- Holds four AA cells in series on a robot car's deck. Datum: middle of the underside, y along the cells.
- Cells: up to 14.5 mm across, 49.2 to 50.5 long. Customers change them by hand, and they must stay in when the car is turned over.
- Sprung links join neighbouring cells at 15.4 mm pitch. Each spring works between 3 and 4.3 mm high and presses with 5 to 7 N.
- Contact studs: 2.5 mm shank. With the wire under its head, a stud stands 1.5 mm inside the wall.
- Two leads, 1.3 mm thick, start at the outer bays' studs in the wall at +y, and need a strain relief there.
- The deck has two slots for M3 screws, 4 mm wide, at y = 0, x = ±11.75 to ±26.25.
- Other parts stand at y = 32 and y = -31.
- It must show which way round each cell goes.
- 20,000 a year.

Polypropylene suits lips that bend each time a cell is changed. The tray is injection moulded, 63 x 58 x 15.5 mm.

The longest cell, one stud and a squeezed spring add up to 50.5 + 1.5 + 3 = 55 mm, the distance between the end walls. Four springs push a wall with up to 28 N, about 7 mm above the floor. Standing alone, a 1.5 mm wall would see 28 x 7.15 / (63 x 1.5² / 6) = 8.5 MPa. The ribs between the bays help it; creep is to be tested.

Two lips hold each cell, reaching 0.7 mm over its side. Windows in the floor let the mould form their undersides without slides. Between the lips the side walls dip to 8 mm for the fingers.

An outline with plus and minus, 0.25 mm deep, lies in each bay's floor. Two countersunk holes in the outer bays, at x = ±23.1, keep the screw heads below the cells.

CAD program (build123d, mm):

```python
"""Holder tray."""

import math
from build123d import *

UP = (Align.CENTER, Align.CENTER, Align.MIN)
DRAFT = 0.6  # on moulded walls, degrees
HOLDER_Y, HOLDER_W, HOLDER_L, HOLDER_H, HOLDER_FLOOR, HOLDER_END, HOLDER_SIDE, HOLDER_CORNER = -66, 63, 58, 15.5, 1.8, 1.5, 1.05, 6.5
HOLDER_SINK = 6.6
CELL_D = 14.3
CELL_PITCH = 15.4
CELL_Z, BAY_R = HOLDER_FLOOR + CELL_D / 2, 7.37  # a bay takes the thickest cell, of 14.5
RIB_T, RIB_H, SIDE_H, SIDE_DIP = 0.8, 5.5, 10.6, 8
LIP_Y, LIP_Z, LIP_LAND, LIP_WINDOW = (11, 24), 12.5, 0.5, 2.8  # two lips reach 0.7 over each cell
MARK_SIZE, MARK_NUB, MARK_DEEP = (8, 28), (4, 2), 0.25  # the outline of a cell in each bay's floor
BAYS = [(k - 1.5) * CELL_PITCH for k in range(4)]
STUDS = [(0, -1), (2, -1), (1, 1), (3, 1), (0, 1)]  # bay and end wall: the cells' four plus poles, then the black lead's
CONTACT_Y = HOLDER_L / 2 - HOLDER_END
STUD_D = 2.5
STUD_SEAT = 0.3
HOLDER_SCREWS = [(BAYS[0], HOLDER_Y), (BAYS[-1], HOLDER_Y)]


def lean(height, angle=DRAFT):
    return abs(height) * math.tan(math.radians(angle))


def layer(sketch, z0, z1, taper=0, mode=Mode.ADD):
    """Extrudes a sketch from z0 to z1."""
    extrude(sketch.moved(Location((0, 0, z0))), abs(z1 - z0), dir=(0, 0, math.copysign(1, z1 - z0)), taper=taper, mode=mode)


def holder_piercings(end):
    """Seats and holes of the front (1) or rear (-1) wall."""
    with BuildPart() as pins:
        with Locations(Plane((0, end * HOLDER_L / 2, CELL_Z), (1, 0, 0), (0, -end, 0))):
            for bay, x in enumerate(BAYS):
                with Locations((x, 0, 0)):
                    Cone(3.3, 3.1, STUD_SEAT, align=UP)
                    Cylinder((STUD_D + 0.1 if (bay, end) in STUDS else 1.5) / 2, HOLDER_END + 0.1, align=UP)
            if end > 0:
                with Locations((CELL_PITCH + 2, 0, 0)), GridLocations(0, 3.3, 1, 3):
                    Cylinder(0.95, HOLDER_END + 0.1, align=UP)  # for lacing the leads as their relief
                with Locations((0, 0.8, 0)):
                    Box(2.4, 4.6, HOLDER_END + 0.1, align=UP)  # window above the front link
    return pins.part


def along_lips(corners):
    """A section of (x, z) corners over the length of the lips, on both sides and toward both ends."""
    with BuildPart() as stretch:
        with BuildSketch(Plane.XZ):
            Polygon(*corners, align=None)
            mirror(about=Plane.YZ)
        extrude(amount=HOLDER_L / 2, both=True)
        with BuildSketch():
            with GridLocations(0, sum(LIP_Y), 1, 2):
                Rectangle(2 * HOLDER_W, LIP_Y[1] - LIP_Y[0])
        extrude(amount=HOLDER_H, taper=3, mode=Mode.INTERSECT)
    return stretch.part


def under_lip(x):
    """The outer wall of the bay at x, from the holder's underside up and round the cell to the lip's edge."""
    heights = [(LIP_Z - CELL_Z) * k / 3 for k in range(4)]
    return [(x + BAY_R + lean(CELL_Z), 0), *[(x + math.sqrt(BAY_R ** 2 - h ** 2), CELL_Z + h) for h in heights]]


def lip_windows():
    """The mould reaches under each lip through a window in the floor."""
    return [along_lips([*wall, (wall[-1][0] - 1, LIP_Z), (wall[0][0] - LIP_WINDOW, 0)]) for wall in map(under_lip, BAYS[2:])]


def cell_mark():
    """Outline of a cell, its plus end toward +y; the two signs stay standing."""
    with BuildSketch() as mark:
        Rectangle(*MARK_SIZE)
        with Locations((0, MARK_SIZE[1] / 2)):
            Rectangle(*MARK_NUB, align=(Align.CENTER, Align.MIN))
        with GridLocations(0, MARK_SIZE[1] - 8, 1, 2):
            Rectangle(4, 0.8, mode=Mode.SUBTRACT)
        with Locations((0, MARK_SIZE[1] / 2 - 4)):
            Rectangle(0.8, 4, mode=Mode.SUBTRACT)
    return mark.sketch


w, inner, y, top = HOLDER_W / 2, HOLDER_W / 2 - HOLDER_SIDE, CONTACT_Y, LIP_Z + LIP_LAND
with BuildSketch(Plane.XZ) as end_wall:
    Polygon((-w, 0), (w, 0), (w - lean(HOLDER_H), HOLDER_H), (lean(HOLDER_H) - w, HOLDER_H), align=None)
    fillet(end_wall.vertices().group_by(Axis.Y)[-1], HOLDER_CORNER)
side_tip, rib_tip = (under_lip(x)[-1][0] for x in (BAYS[3], BAYS[2]))
foot, head = RIB_T / 2, RIB_T / 2 - lean(top - HOLDER_FLOOR)
lips = [along_lips([(side_tip, HOLDER_FLOOR), (w, HOLDER_FLOOR), (w, top + 0.4), (side_tip + 0.4, top + 0.4), (side_tip + 0.01, top), (side_tip, LIP_Z)]),
        along_lips([(rib_tip, HOLDER_FLOOR), (CELL_PITCH + foot, HOLDER_FLOOR), (CELL_PITCH + head, top), (CELL_PITCH, top + 0.4), (rib_tip + 0.01, top), (rib_tip, LIP_Z)]),
        along_lips([(0, HOLDER_FLOOR), (foot, HOLDER_FLOOR), (head, top), (0, top)])]  # the middle rib rises opposite the inner lips
windows, mark = lip_windows(), cell_mark()
with BuildPart() as tray:
    extrude(end_wall.sketch, HOLDER_L / 2, both=True)
    with BuildSketch(Plane.XY.offset(HOLDER_FLOOR)):
        Rectangle(2 * inner - 0.1, 2 * (y - lean(CELL_D / 2)))
    extrude(amount=HOLDER_H, taper=-DRAFT, mode=Mode.SUBTRACT)
    with BuildSketch(Plane.YZ):  # the side walls end below the corners, and dip for the fingers
        Polygon((-y - 0.1, HOLDER_H), (-y, SIDE_H), (-LIP_Y[0], SIDE_H), (2 - LIP_Y[0], SIDE_DIP), (LIP_Y[0] - 2, SIDE_DIP), (LIP_Y[0], SIDE_H), (y, SIDE_H),
            (y + 0.1, HOLDER_H), align=None)
    extrude(amount=w, both=True, mode=Mode.SUBTRACT)
    with BuildSketch(Plane.XZ):
        with Locations((0, HOLDER_FLOOR)), GridLocations(CELL_PITCH, 0, 3, 1):
            Trapezoid(RIB_T, RIB_H, 90 - DRAFT, align=(Align.CENTER, Align.MIN))
    extrude(amount=y + 0.3, both=True)
    with BuildSketch(Plane.XY.offset(HOLDER_FLOOR)):  # where no link crosses them, the ribs run up the end walls
        with Locations((0, -y), (CELL_PITCH, y), (-CELL_PITCH, y)):
            Rectangle(RIB_T, 2.4)
    extrude(amount=top - HOLDER_FLOOR, taper=DRAFT)
    with Locations((0, y - lean(CELL_D / 2), HOLDER_FLOOR + 3)):  # the front link crosses the middle rib
        Box(1.4, 2, 3, align=(Align.CENTER, Align.MAX, Align.MIN), mode=Mode.SUBTRACT)
    add(lips)
    extrude(end_wall.sketch, HOLDER_L / 2, both=True, mode=Mode.INTERSECT)
    add(windows, mode=Mode.SUBTRACT)
    for bay, end in STUDS[:4]:
        layer(mark.moved(Location((BAYS[bay], 0), 90 - 90 * end)), HOLDER_FLOOR - MARK_DEEP, HOLDER_FLOOR, mode=Mode.SUBTRACT)
    with Locations(*[(x, 0, HOLDER_FLOOR) for x, _ in HOLDER_SCREWS]):
        CounterSinkHole(1.7, HOLDER_SINK / 2, HOLDER_FLOOR, 90)
    for end in (1, -1):
        add(holder_piercings(end), mode=Mode.SUBTRACT)

result = tray.part
```
